- Fills the gap between a bolted foot of a heavy frame and the pad that hangs on it, so that the bolts clamp solid metal and don't bend the foot.
- The gap is 10 mm by drawing. It varies with welding and is measured on assembly.
- Datum: middle of the pad. The pad is 330 mm wide and 400 mm high, and its top 20 mm are bevelled away.
- Two M48 bolts of class 8.8, at 110 mm above and below the datum, clamp with about 0.66 MN each.
- The foot carries about 0.3 MN downward with the grab's shells brim-full, and twice that in a seaway, by friction through this part.
- Both mating faces are bare steel, under sea water. The anodes' current passes through them and this part to the frame.
- Four a year.

The gap is known only once both weldments stand together. The part is therefore a flat piece of S355, laser-cut from whichever plate fills the gap as measured; 10 mm is the drawn size.

It is 290 × 360 mm. That stays on the pad's flat face, which ends 180 mm above the middle where the bevel begins, and leaves 20 mm free at each side. The bolt holes are 52 mm, the usual clearance for M48, and the corners have a 20 mm radius.

Bare steel would rust between the faces and loosen the clamping, and paint would creep. So the shim is hot-dip galvanised, which also lets the anodes' current through. The joint needs a slip factor of 0.3 / 1.32 = 0.23, and in a seaway 0.6 / 1.32 = 0.45. Zinc surfaces vary, so a trial joint must confirm the first. The second is more than zinc can be trusted with: bolts tightened clear of their holes' edges would let the joint slip in a seaway, by up to 4 mm, until they bear. So they are first put in loose, with the shims, and the frame is lifted until the pads hang on them and the grab is just off its supports. Only then are they tightened fully, so that they bear from the start and take what friction doesn't. They hold there: 0.3 MN on the 1473 mm² of each bolt is 204 MPa of shear, and class 8.8 stands 0.6 × 800 / 1.25 = 384 MPa. The holes of two weldments don't match so well that every bolt bears, but one in each foot is enough: it holds 384 × 1473 = 0.57 MN, and leaves 0.03 MN to friction. A bolt that bears can't be turned by hand. Where both bolts of a foot can, a wedge between the frame and the pad's girder presses the pad down until one bears, and stays there until they are tight.

The part in OpenSCAD (millimetres):

```openscad
// Foot shim. Cut from the plate that fills the gap as measured.

$fn = 192;

SIDES = [-1, 1];
CLEAR_48 = 52;  // ISO 273 clearance hole
LAND = 20;  // left free at each side of the pad; also the radius of the corners
GIRDER_H = 400;
PAD_W = 330;
FOOT_BOLT_Z = 110;
FOOT_GAP = 10;  // room between a foot and its pad, which a shim fills
PAD_LEAD = 20;  // length of the pad's lead-in

w = PAD_W - 2 * LAND;
h = GIRDER_H - 2 * PAD_LEAD;
t = FOOT_GAP;
r = LAND;

module rounded_rectangle(w, h, r) {
    offset(r = r)
        square([w - 2 * r, h - 2 * r], center = true);
}

// the bolts are tightened fully only while the pad hangs on them
module foot_bolt_holes() {
    for (side = SIDES)
        translate([0, side * FOOT_BOLT_Z])
            circle(d = CLEAR_48);
}

linear_extrude(height = t)
    difference() {
        rounded_rectangle(w, h, r);
        foot_bolt_holes();
    }
```
